Each half of a pool cleaner's floor brush turns on its own shaft, 60,000 a year. Distances run outward from the machine's middle plane. A roller with a hexagonal bore, 8.1 mm across flats, sits from 29 to 73 mm; a gear with a blind hexagonal socket, which tightens to 7.92 mm from 148.6 to its end at 153.5 mm, drives the shaft and is borne at about 142 mm. At the middle, a fixed rib reaches 0.8 mm to each side, and a loose pin 4 mm thick and 30 mm long, centred on it, keeps both halves in line; a fork in the rib carries the pin when the floor pushes the brush up. A jammed brush brings 1.6 N m, and the machine resting on its brush 75 N at 51 mm. All of it is wet with chlorinated or salt water.

Both sockets are hexagonal, so hexagon bar 8 mm across flats needs no machining along its length. Stainless steel 316 stands the water.

Torque gives 1,600 / (0.188 x 8³) = 17 MPa. The 75 N load, between supports at 0 and 142 mm, bends the shaft with 75 x 51 x 91 / 142 = 2,450 N mm, or 46 MPa at the corners. Both are far below yield, about 200 MPa.

The shaft runs from 1.3 to 153.5 mm. It clears the middle rib by 0.5 mm and presses into the last 4.9 mm of the gear's socket. Both ends are chamfered to 7.2 mm across, which leads them into the hexagons. The inner end has a 4.1 mm hole, 15 mm deep, for half the pin; the hole suits bonding on one side and free turning on the other. Sawing, facing, chamfering and one drilling make the piece.

CAD program (build123d, mm):

```python
"""Brush shaft."""

from functools import cache
from math import acos, cos, radians, tan
from build123d import *

HEX = 8
SHAFT_IN = 1.3
SHAFT_OUT = 153.5
SHAFT_END_D = 7.2
SHAFT_BORE_D = 4.1
SHAFT_BORE = 15
SIDE = Plane.XZ  # x is the radius, y runs outward along the shaft


def contour(points, inset=0):
    """A face through corners (x, y) or (x, y, radius), drawn in by inset."""
    spots = [Vector(*p[:2]) for p in points]
    turn = 1 if sum(a.cross(b).Z for a, b in zip(spots, spots[1:] + spots[:1])) > 0 else -1
    corners = []
    for k, spot in enumerate(spots):
        a, b = (spot - spots[k - 1]).normalized(), (spots[(k + 1) % len(spots)] - spot).normalized()
        spot += Vector(-a.Y - b.Y, a.X + b.X) * (turn * inset / (1 + a.dot(b)))
        if len(points[k]) == 2:
            corners.append([spot])
            continue
        r, half = max(points[k][2] - inset * (1 if a.cross(b).Z * turn > 0 else -1), 0.3), acos(a.dot(b)) / 2
        corners.append([spot - a * r * tan(half), spot + (b - a).normalized() * r * (1 / cos(half) - 1), spot + b * r * tan(half)])
    edges = []
    for this, following in zip(corners, corners[1:] + corners[:1]):
        edges += [Edge.make_three_point_arc(*this)] if len(this) == 3 else []
        edges += [Edge.make_line(this[-1], following[0])] if (this[-1] - following[0]).length > 1e-6 else []
    return Face(Wire(edges))


def turned(points, x=0, y=0):
    """A profile (radius, height) revolved about an upright axis."""
    return Pos(x, y) * Solid.revolve(SIDE * contour(points), 360, Axis.Z)


@cache
def make_brush_shaft():
    with BuildPart() as shaft:
        with BuildSketch(Plane.XY.offset(SHAFT_IN)):
            RegularPolygon(HEX / 2, 6, major_radius=False)
        extrude(amount=SHAFT_OUT - SHAFT_IN)
        r, c, bore = SHAFT_END_D / 2, 1.5, SHAFT_BORE_D / 2
        add(turned([(0, SHAFT_IN), (r, SHAFT_IN), (r + c, SHAFT_IN + c), (r + c, SHAFT_OUT - c), (r, SHAFT_OUT), (0, SHAFT_OUT)]), mode=Mode.INTERSECT)
        add(turned([(0, SHAFT_IN), (bore + 0.4, SHAFT_IN), (bore, SHAFT_IN + 0.4), (bore, SHAFT_IN + SHAFT_BORE), (0, SHAFT_IN + SHAFT_BORE + bore * tan(radians(20)))]),
            mode=Mode.SUBTRACT)
    return shaft.part


result = make_brush_shaft()
```
